- Job: turns a carburetor's air plate through 75 degrees and joins the levers at its two ends.
- Datum: the air bore's centre, measured along the shaft; the air bore is 15.9 mm.
- Bearings: reamed 5.00 mm bores, from -18.8 to the air bore and from the air bore to 12.5. The shaft goes in from the right.
- Left: a 0.6 mm E-clip for a 3.2 mm groove bears on the face at -18.8. Right: a loose collar fills 12.55 to 22.9.
- Right lever: 1.5 mm thick, inner face at 22.9, D-hole 4.08 mm with its flat 1.44 from the axis. It may be permanent.
- Left lever: 1.5 mm thick, inner face at -33, D-hole 4.38 mm with its flat 1.54 from the axis. It goes on once the shaft is in.
- Air plate: 0.8 mm thick, 15.84 mm wide along the shaft, centred on the axis, with a 3.2 mm hole. Both D-flats are parallel to it.
- Load: up to 42 N mm from the right lever's return spring, if the air plate sticks; up to 60 N sideways at that lever.
- Petrol, dust, vibration. 200,000 a year.

The shaft has to pass through both bearings, so only one lever can be fixed beforehand. The right end is a D-shaped tenon, riveted over into a 5 mm head. The left end has its own D, 0.15 mm short of the lever's outer face, and an M2.5 thread, so that a screw clamps the lever.

C45 bar is turned, milled, drilled, ground and nickel-plated against wear and rust. It is ground undersize by twice the nickel's thickness, so that it measures 4.95 mm when plated. That leaves 0.05 mm of play in the bores.

A 0.85 mm slit takes the 0.8 mm plate, and an M3 screw draws it shut. Beside the slit the shaft is flattened to 1.5 mm from its axis over 16.2 mm, just longer than the air bore, so it blocks less air and gives the screw a seat. All flats face the same way and can be milled in one clamping.

Slit, flat and screw hole meet in the middle. That is the weakest section, and the 60 N case has to be tested there.

The model, in CadQuery:

```python
"""Throttle shaft. The right (throttle) lever is riveted on at the bench, with a collet on the solid length behind it; the left (link) lever is screwed on.

The rivet head is drawn as formed. Until then the right tenon is plain and 2.86 mm long.
"""

from math import radians, sqrt, tan
import cadquery as cq

U_LEFT = -18.5
PAD_H = 0.3
SHAFT_D = 4.95
END_PLAY = 0.05
TENON = (4, 1.4)
LINK_TENON = (4.3, 1.5)
HEAD_D = 5
HEAD_H = 0.9
CLIP_D, CLIP_T, GROOVE_W = 3.2, 0.6, 0.7  # DIN 6799 3.2
PLATE_T = 0.8
PLATE_W = 15.84
FLAT, FLAT_L, SLIT_W, SAW_D, SAW_OFF = 1.5, 16.2, 0.85, 16, 7
LEVER_T = 1.5
U_LINK = -33
U_LEVER = 22.9


def turned(*profile):
    """A round solid about z from (radius, z) points."""
    return cq.Workplane("XZ").polyline(profile).close().revolve(360, (0, 0, 0), (0, 1, 0))


POINT = tan(radians(31))
LEFT_PAD = U_LEFT - PAD_H


def tenon(u, d, flat, length):
    """The flatted end that carries a lever."""
    y = sqrt((d / 2) ** 2 - flat**2)
    return (
        cq.Workplane("XY", origin=(0, 0, u))
        .moveTo(flat, -y)
        .lineTo(flat, y)
        .threePointArc((-d / 2, 0), (flat, -y))
        .close()
        .extrude(length)
    )


def rivet_head():
    return turned((0, 0), (HEAD_D / 2, 0), (HEAD_D / 2, HEAD_H / 2), (HEAD_D / 2 - 0.7, HEAD_H), (0, HEAD_H))


def groove(u):
    return [(SHAFT_D / 2, u), (CLIP_D / 2, u), (CLIP_D / 2, u + GROOVE_W), (SHAFT_D / 2, u + GROOVE_W)]


CLIP_PLAY = (GROOVE_W - CLIP_T) / 2
LEFT_GROOVE = LEFT_PAD - END_PLAY - CLIP_T - CLIP_PLAY
LINK_END = U_LINK - LEVER_T + 0.15  # short of the lever's face, so that the screw clamps it
SLIT_RUN = (PLATE_W + 0.1) - 2 * sqrt((SAW_D / 2) ** 2 - SAW_OFF**2)

r = SHAFT_D / 2
shaft = (
    turned((0, U_LINK), (r, U_LINK), *groove(LEFT_GROOVE), (r, U_LEVER), (0, U_LEVER))
    .union(tenon(U_LEVER, *TENON, LEVER_T))
    .union(rivet_head().translate((0, 0, U_LEVER + LEVER_T)))
    .union(tenon(LINK_END, *LINK_TENON, U_LINK - LINK_END))
    .cut(cq.Workplane("XY").box(SHAFT_D, SHAFT_D, FLAT_L).translate((FLAT + r, 0, 0)))
)

# slit, sawn from both sides; the screw draws it shut
for y in (-SAW_OFF, SAW_OFF):
    saw = (
        cq.Workplane("YZ", origin=(-PLATE_T / 2, y, 0))
        .slot2D(SLIT_RUN + SAW_D, SAW_D, 90)
        .extrude(SLIT_W)
    )
    shaft = shaft.cut(saw)

# throttle screw: M3 thread right through, clearance down to the slit
throttle_face = cq.Workplane("YZ", origin=(FLAT, 0, 0))
shaft = shaft.cut(throttle_face.circle(3 / 2).extrude(-SHAFT_D))
shaft = shaft.cut(throttle_face.circle(3.1 / 2).extrude(-(FLAT - PLATE_T / 2)))

# link screw: M2.5 thread, 5.7 deep in a 2.05 drilling
link_screw_hole = turned(
    (0, 0),
    (2.5 / 2, 0),
    (2.5 / 2, 5.7),
    (2.05 / 2, 5.7),
    (2.05 / 2, 6.6),
    (0, 6.6 + 2.05 / 2 * POINT),
).translate((0, 0, LINK_END))

result = shaft.cut(link_screw_hole)
```
